The grinding head of a robot must come off as a closed unit, from outside, and this piece is the seat that it leaves behind. Below, at height zero, it mates with a 60 mm neck that has a 26 mm bore, four M8 threads on a 44 mm circle and a slot for an 8 mm dowel at 22 mm; above, at +16 mm, the head's flat roof has a blind 64 mm bore 4.5 mm deep, six M6 threads on an 80 mm circle and an 8 mm dowel hole at 40 mm, all inside the 97 mm opening of a 1 mm cover sheet that lies under the roof. Both dowels lie at 0°, the M8 threads start at 45° and the M6 threads at 30°. A wider disc lies 18 mm below zero and carries six M8 screw heads, 8 mm high, on an 80 mm circle from 0°, so keys come in from the side between the two; the joint must pass 178 N m of twist, and 300 are needed a year.

Two sets of screws work from opposite sides. The four M8 screws go down into the neck before the head is fitted. Their heads are sunk 8.5 mm, so the head's roof closes over them. The six M6 screws go up into the roof from below, and they alone release the head.

For that the piece steps outward: a 26 mm spigot 9 mm long, a 60 mm neck section, then a 96 mm foot 8 mm thick, with its underside at +8 mm. That leaves 26 mm above the disc below, or 20 mm under the M6 heads, which stand midway between the disc's screws, for a stub key. The M6 screws grip with 6 × 10,000 × 0.15 × 0.04 = 360 N m, against 178.

A 64 mm pilot, 4 mm high, centres the roof, and one dowel on each side sets the angle. All diameters are turned from 6061 bar, the holes are drilled and reamed on the mill, and the piece is anodised.

CAD program (build123d, mm):

```python
"""Adapter foot. The brief's height zero, the seam with the neck, is at z = 165 here; +z is up."""

import math
from typing import NamedTuple
from build123d import *

PLAY = 0.03


class Thread(NamedTuple):
    pitch: float
    clearance: float
    head: float
    key: float
    sunk: float


METRIC = {
    3: Thread(0.5, 3.4, 5.5, 2.5, 6),
    4: Thread(0.7, 4.5, 7, 3, 8),
    5: Thread(0.8, 5.5, 8.5, 4, 10),
    6: Thread(1, 6.6, 10, 5, 12),
    8: Thread(1.25, 9, 13, 6, 16),
    10: Thread(1.5, 11, 16, 8, 20),
    12: Thread(1.75, 13.5, 18, 10, 20),
}
POINT = math.tan(math.radians(20))  # of a 140 degree drill


def polar(r, degrees):
    return r * math.cos(math.radians(degrees)), r * math.sin(math.radians(degrees))


def ring_of(d, count, start=0):
    return [polar(d / 2, start + 360 * k / count) for k in range(count)]


def turned(profile, at=Plane.XY):
    """A solid of revolution about the plane's z, from (radius, z) corners."""
    section = Face(Wire.make_polygon([at.from_local_coords((r, 0, z)) for r, z in profile]))
    return Solid.revolve(section, 360, Axis(at.origin, at.z_dir))


def steps(*rows):
    """Corners of a stepped shaft or bore, from (diameter, z from, z to)."""
    return [(d / 2, z) for d, *ends in rows for z in ends]


def shifted(at, x, y, z=0):
    return Plane(at.from_local_coords((x, y, z)), at.x_dir, at.z_dir)


def flipped(at, z=0):
    return Plane(at.from_local_coords((0, 0, z)), at.x_dir, -at.z_dir)


def level(z, x=0, y=0):
    return Plane((x, y, z))


class Holes(NamedTuple):
    """Drilled holes. sunk: diameter and depth of a counterbore."""
    name: str
    at: Plane
    spots: list
    d: float
    depth: float
    sunk: tuple = ()
    reamed: bool = False

    def cutters(self):
        rows = [(self.sunk[0], 0, -self.sunk[1]), (self.d, -self.sunk[1], -self.depth)] if self.sunk else [(self.d, 0, -self.depth)]
        if self.reamed:
            rows.append((self.d - 0.2, -self.depth, -self.depth - 1))
        profile = [(0, 0), *steps(*rows), (0, rows[-1][2] - rows[-1][0] / 2 * POINT)]
        return [turned(profile, shifted(self.at, *spot)) for spot in self.spots]


def screw_holes(name, at, spots, m, depth, sunk=0):
    return Holes(name, at, spots, METRIC[m].clearance, depth, (METRIC[m].sunk, sunk) if sunk else ())


def cut(*features):
    """Takes the features out of the part that is being built."""
    for feature in features:
        add(feature.cutters(), mode=Mode.SUBTRACT)


def turned_part(outside, inside, *features):
    with BuildPart() as part:
        with BuildSketch(Plane.XZ):
            Polygon(*outside, *inside[::-1], align=None)
        revolve(axis=Axis.Z)
        cut(*features)
    return part.part


def lead(d, z0, z1, first=0, last=0):
    """One diameter from z0 to z1, with 45 degree chamfers at its ends: negative on a shaft, positive in a bore."""
    r = d / 2
    return [*([(r + first, z0), (r, z0 + abs(first))] if first else [(r, z0)]), *([(r, z1 - abs(last)), (r + last, z1)] if last else [(r, z1)])]


NECK_SEAM = 165
FOOT_TOP = 173
BOX_TOP = 180
ROOF_SHEET = 1
NECK_D = 60
NECK_PILOT = 26
FOOT_D = 96
FOOT_PILOT = 64
FOOT_SEAT, FOOT_END, NECK_SUNK, NECK_SPOTS, HEAD_DOWEL = BOX_TOP + ROOF_SHEET, BOX_TOP + 5, 8.5, ring_of(44, 4, 45), (22, 0)
HEAD_SPOTS, ROOF_DOWEL = ring_of(80, 6, 30), (40, 0)
ADAPTER_FOOT = (
    lead(NECK_PILOT - PLAY, NECK_SEAM - 9, NECK_SEAM, -1) + lead(NECK_D, NECK_SEAM, FOOT_TOP, -0.5) + lead(FOOT_D, FOOT_TOP, FOOT_SEAT, -1, -0.5) + lead(FOOT_PILOT - PLAY, FOOT_SEAT, FOOT_END, 0, -0.5),
    lead(18, NECK_SEAM - 9, FOOT_END, 0.5, 0.5))
ADAPTER_FOOT_HOLES = [
    Holes("head dowel", flipped(level(NECK_SEAM)), [HEAD_DOWEL], 8, 8, reamed=True),
    screw_holes("box screws", level(FOOT_SEAT), HEAD_SPOTS, 6, FOOT_SEAT - FOOT_TOP + 1),
    Holes("neck screws", level(FOOT_END), NECK_SPOTS, METRIC[8].clearance, FOOT_END - NECK_SEAM + 1, (14, NECK_SUNK)),
    Holes("roof dowel", level(FOOT_SEAT), [ROOF_DOWEL], 8, FOOT_SEAT - FOOT_TOP + 1, reamed=True),
]

result = turned_part(*ADAPTER_FOOT, *ADAPTER_FOOT_HOLES)
```
